Around the last reducer of a welding robot's wrist, this part keeps grease in and spatter out, and bears a zero mark for the turning flange. Measured outward from the wrist's 84 mm end face, the reducer has a 78 mm flange up to 6 mm and a 62 mm body up to 8; its turning output, 50 mm across, goes on to 12, where an equally wide tool flange begins, and a lip seal 50 × 58 × 4 mm has to run on the output. Eight M3 screws on a 70 mm circle hold the reducer to the wrist and must be reached from the tool's side, a setting block with a 4 mm key and two 4 mm pegs 12 mm apart checks the zero, and 3,000 a year are wanted. The pegs enter 9 mm out from the end face, on either side of the key, which lies midway between two of the screws; the wrist has a 4 mm slot of its own in line with it.

I let the reducer's own eight screws hold the ring as well, so it needs no fixings of its own. It is turned from 6061-T6 tube, which is light at the far end of the arm.

The ring is 88 mm across and 12.7 mm long. A 78.2 mm recess fits over the reducer's flange and bears on its face. That joint is bare metal, with only 1.8 mm of land between the grease and the screw holes, so I seal it with a thin film of sealing compound inside the screw circle, renewed whenever the ring comes off. The rim stops 0.3 mm short of the wrist, so the screws clamp the reducer and not the rim.

The seal sits in a 58 mm seat, 4 mm deep, behind a thin lip with a 51 mm bore. That lip also overlaps the tool flange by 0.8 mm, with a 0.5 mm gap round it, which shields the rubber from coarse spatter. A 52 mm bore would double the gap and let in grains of up to 1 mm. Grains under 0.5 mm still pass, so I have the gap packed with stiff grease, renewed at each service, to catch them.

Counterbores 4 mm deep sink the M3 heads below the face. A milled flat carries the 4 mm key slot and the two peg holes. The 3.4 mm screw holes let the ring turn 0.3° either way, so a 4 mm key holds its slot in line with the wrist's while the screws are tightened. The key has a 2 mm step, as the wrist's flat lies that much lower. The ring is painted black.

CAD program (build123d, mm):

```python
"""Wrist ring. z = 0 is the wrist's centre: the wrist's end face lies at z = -78, and outward is toward -z."""

import math
from collections import namedtuple
from build123d import *

FLANGE_L = 100
LEAD_IN = 0.5  # chamfer at the mouth of a seat
PITCH = {3: 0.5, 4: 0.7, 5: 0.8, 6: 1, 8: 1.25, 10: 1.5, 12: 1.75, 14: 2, 16: 2}
DRILL_POINT = 0.18  # of its diameter, at 140 degrees
CENTRE = [(0, 0)]
CUT = Mode.SUBTRACT


def point(axis, level, u, v):
    """A point at a level along an axis; u and v are the other two coordinates, in the order x, y, z."""
    return Vector({"X": (level, u, v), "Y": (u, level, v), "Z": (u, v, level)}[axis[-1]])


def heading(way):
    return point(way, -1 if way[0] == "-" else 1, 0, 0)


def around(axis, at=(0, 0)):
    return Axis(point(axis, 0, *at), heading(axis))


def circle_of(pcd, count, start=0, at=(0, 0)):
    turns = [math.radians(start + k * 360 / count) for k in range(count)]
    return [(at[0] + pcd / 2 * math.cos(t), at[1] + pcd / 2 * math.sin(t)) for t in turns]


def grid(us, vs):
    return [(u, v) for u in us for v in vs]


def box(u0, u1, v0, v1, r=0):
    return [(u0, v0, r), (u1, v0, r), (u1, v1, r), (u0, v1, r)]


def oblong(a, b, width):
    """A slot with round ends about a and b."""
    r = (Vector(b) - Vector(a)).normalized() * width / 2
    return [(p[0] + s * r.X - t * r.Y, p[1] + s * r.Y + t * r.X, width / 2) for p, s, t in ((a, -1, -1), (b, 1, -1), (b, 1, 1), (a, -1, 1))]


def corners(points):
    """Each corner with the directions into and out of it, and its radius (a chamfer, if negative)."""
    flat = [Vector(p[0], p[1]) for p in points]
    for k, p in enumerate(points):
        yield flat[k], (flat[k] - flat[k - 1]).normalized(), (flat[(k + 1) % len(flat)] - flat[k]).normalized(), p[2] if len(p) > 2 else 0


def sketch(points, axis="Z", level=0):
    """The face inside corners (u, v, radius), looking along the axis."""
    runs = []
    for p, a, b, r in corners(points):
        half = math.radians(a.get_angle(b)) / 2
        back = r * math.tan(half) if r > 0 else -r
        crown = [p + (b - a).normalized() * r * (1 / math.cos(half) - 1)] if r > 0 else []
        runs.append([point(axis, level, q.X, q.Y) for q in ([p - a * back, *crown, p + b * back] if r else [p])])
    edges = []
    for run, following in zip(runs, runs[1:] + runs[:1]):
        if len(run) > 1:
            edges.append(Edge.make_three_point_arc(*run) if len(run) == 3 else Edge.make_line(*run))
        if (following[0] - run[-1]).length > 1e-6:
            edges.append(Edge.make_line(run[-1], following[0]))
    face = Face(Wire(edges))
    return face if face.normal_at().dot(heading(axis[-1])) > 0 else -face


def section(profile, axis="Z", at=(0, 0)):
    """Half the section of a round body, from corners (radius, level along the axis, corner radius)."""
    radial = point(axis, 0, 1, 0)
    return Plane(point(axis, 0, *at), x_dir=radial, z_dir=radial.cross(heading(axis[-1]))) * sketch(profile)


Pocket = namedtuple("Pocket", "name way top floor outline")
Bore = namedtuple("Bore", "name way top floor d at cored fit", defaults=(CENTRE, 0, False))  # fit: H7, with a lead-in
Spigot = namedtuple("Spigot", "name way top floor d outside at fit", defaults=(CENTRE, True))  # a round left standing
Drill = namedtuple("Drill", "name way top floor d at")


def cutters(cut):
    """What a feature takes away."""
    out = -1 if cut.way[0] == "-" else 1
    if isinstance(cut, Pocket):
        return [Solid.extrude(sketch(cut.outline, cut.way, cut.floor), heading(cut.way) * abs(cut.top - cut.floor))]
    r = cut.d / 2
    if isinstance(cut, Spigot):
        nose = [(r - LEAD_IN, cut.top), (r, cut.top - out * LEAD_IN)] if cut.fit else [(r, cut.top)]
        profile = [*nose, (r, cut.floor), (cut.outside / 2, cut.floor), (cut.outside / 2, cut.top)]
        return [Solid.revolve(section(profile, cut.way, p), 360, around(cut.way, p)) for p in cut.at]
    if isinstance(cut, Bore):
        mouth = [(r + LEAD_IN, cut.top), (r, cut.top - out * LEAD_IN)] if cut.fit else [(r, cut.top)]
        profile = [*mouth, (r, cut.floor), (0, cut.floor)]
    elif isinstance(cut, Drill):
        profile = [(r, cut.top), (r, cut.floor), (0, cut.floor - out * DRILL_POINT * cut.d)]
    else:
        pitch = cut.pitch or PITCH[cut.d]
        core, end = cut.d - pitch, cut.floor - out * 2 * pitch
        profile = [(r, cut.top), (r, cut.floor), (core / 2, cut.floor), (core / 2, end), (0, end - out * DRILL_POINT * core)]
    tool = Solid.revolve(section([(0, cut.top), *profile], cut.way), 360, around(cut.way))
    return [Pos(point(cut.way, 0, *p)) * tool for p in cut.at]


def machine(cuts, place=Pos()):
    """Cuts the features from the part being built."""
    if cuts:
        add([place * tool for cut in cuts for tool in cutters(cut)], mode=CUT, clean=False)


ZERO_KEY = 4


def zero_slot(way, face, a, b, depth=1.5):
    return Pocket("zero slot", way, face, face - depth * sum(heading(way)), oblong(a, b, ZERO_KEY))


def gauge_holes(way, face, at):
    """For the pegs of the block that carries the zero key."""
    return Drill("gauge holes", way, face, face - 3 * sum(heading(way)), 4, at)


FLAT_OUT_D = 50
FLAT_OUT_Z = 12
FLAT_HOLES = Drill("flange screws", "+Z", 6, 0, 3.4, circle_of(70, 8, 22.5))
WRIST_R = 44
TOOL_FLANGE_T = 10
J6_SEAT = TOOL_FLANGE_T + FLAT_OUT_Z - FLANGE_L
RING_SCREW_Z, FLANGE_SEAL, SEAL_FLOOR = J6_SEAT - 9, (FLAT_OUT_D, 58, 4), J6_SEAT - 12.2
LIP_R = FLAT_OUT_D / 2 + 0.5  # the gap round the tool flange keeps coarse spatter out, and is packed with stiff grease
WRIST_RING = [(LIP_R, J6_SEAT - 13), (WRIST_R, J6_SEAT - 13, -1), (WRIST_R, J6_SEAT - 0.3, -LEAD_IN), (39.1, J6_SEAT - 0.3, -LEAD_IN), (39.1, J6_SEAT - 6), (31.5, J6_SEAT - 6),
              (31.5, SEAL_FLOOR + FLANGE_SEAL[2]), (FLANGE_SEAL[1] / 2, SEAL_FLOOR + FLANGE_SEAL[2], -LEAD_IN), (FLANGE_SEAL[1] / 2, SEAL_FLOOR), (LIP_R, SEAL_FLOOR)]
WRIST_RING_CUTS = [
    Bore("screw heads", "-Z", J6_SEAT - 13, RING_SCREW_Z, 6.5, FLAT_HOLES.at),
    Drill("screw holes", "-Z", RING_SCREW_Z, J6_SEAT - 5.5, 3.4, FLAT_HOLES.at),
    Pocket("index mark", "-Y", -WRIST_R, 1.5 - WRIST_R, box(-18, 18, J6_SEAT - 20, J6_SEAT + 7, 6.2)),
    zero_slot("-Y", 1.5 - WRIST_R, (0, J6_SEAT - 16), (0, J6_SEAT + 3)),  # a stepped key holds it in line with the wrist's while the screws are tightened
    gauge_holes("-Y", 1.5 - WRIST_R, grid((-6, 6), (RING_SCREW_Z,))),
]
profile = WRIST_RING
cuts = WRIST_RING_CUTS

with BuildPart() as piece:
    revolve(section(profile))
    machine(cuts)

result = piece.part
```
